We need the small gear on the servomotor that turns a heavy robot arm about its base. Measure from the tip of the motor shaft, back toward the motor. The shaft is 32 mm in diameter. Its key is 10 mm wide, stands 3 mm proud and runs from 3 to 26 mm. The gear drives a wheel of 104 teeth, module 2.5, 20°, which spans 0 to 20 mm with its axis 160 mm away. The housing leaves a 76 mm bore round your gear, a floor 2 mm beyond the shaft's tip, and the motor's pilot at 54 mm.

It carries 27 N m steadily and 80 N m at peak, both ways, at up to 4,100 rpm in oil. Your teeth should give 0.06 mm of the mesh's backlash. We have no gear grinder. 1,500 a year.

The centres fix the tooth count: 2 × 160 / 2.5 - 104 = 24, on a 60 mm pitch circle. At peak the tooth force is 80 / 0.03 = 2,670 N. Over the wheel's 20 mm that bends the root by 2,670 / (20 × 2.5 × 0.34) = 157 MPa, which tempered 42CrMo4 carries without quenching.

Quenching would distort teeth that we cannot grind afterwards. So the blank is turned from tempered bar and broached, its bore and face are ground, and the teeth are finish-hobbed on those two surfaces before nitriding. Each tooth is thinned by 0.06 mm.

The teeth are 22 mm wide. Behind them a 50 mm hub, smaller than the 53.75 mm root circle, lets the hob run out and lengthens the grip on the shaft to 44 mm. The bore is 31.97 mm, so the gear goes on warm and sits tight. Over the keyway 7.7 mm of metal remains below the tooth roots.

The model, in CadQuery:

```python
"""A1 pinion."""

import math
import cadquery as cq

LEAD_IN = 0.5
PRESS = 0.03


def spaced(count, first=0):
    return tuple(first + 360 * k / count for k in range(count))


MAIN_SHAFT = 32
MAIN_KEY = 10
A1_MODULE = 2.5
A1_PINION_TEETH = 24
A1_GEAR_WIDTH = 20
BACKLASH = 0.06
KEY_HIGH = 4
KEY_SUNK = 2.5


def polar(radius, angle):
    return radius * math.cos(math.radians(angle)), radius * math.sin(math.radians(angle))


def keyway_reach(bore):
    return bore / 2 + KEY_HIGH - KEY_SUNK + 0.2


def involute_outline(module, teeth, backlash, heights):
    """Involute teeth, 20 degrees, with one along +x; heights over the pitch circle, in modules."""
    pitch = module * teeth / 2
    base = pitch * math.cos(math.radians(20))

    def half(r):
        involute = [math.tan(a) - a for a in (math.acos(base / pitch), math.acos(min(base / r, 1)))]
        return math.degrees((math.pi * module / 2 - backlash) / (2 * pitch) + involute[0] - involute[1])

    radii = [pitch + module * k for k in heights]
    return [polar(r, angle + side * half(r)) for angle in spaced(teeth) for side in (-1, 1) for r in radii[::-side]]


def spur_outline(teeth):
    return involute_outline(A1_MODULE, teeth, BACKLASH, (-1.25, -0.7, -0.35, 0, 0.5, 1))


PINION_LONG = 44

hub = cq.Workplane("XY").circle(25).extrude(PINION_LONG)

# A hub's keyway on the +x side.
keyway = cq.Workplane("XY").box(
    keyway_reach(MAIN_SHAFT + 3), MAIN_KEY, PINION_LONG, centered=(False, True, False)
)

result = (
    cq.Workplane("XY")
    .polyline(spur_outline(A1_PINION_TEETH))
    .close()
    .extrude(A1_GEAR_WIDTH + 2)
    .union(hub)
    .faces(">Z")
    .workplane()
    .hole(MAIN_SHAFT - PRESS)
    # lead-in chamfers at both ends of the bore and round the top of the hub
    .faces("<Z or >Z")
    .edges("%CIRCLE")
    .chamfer(LEAD_IN)
    .cut(keyway)
)
```
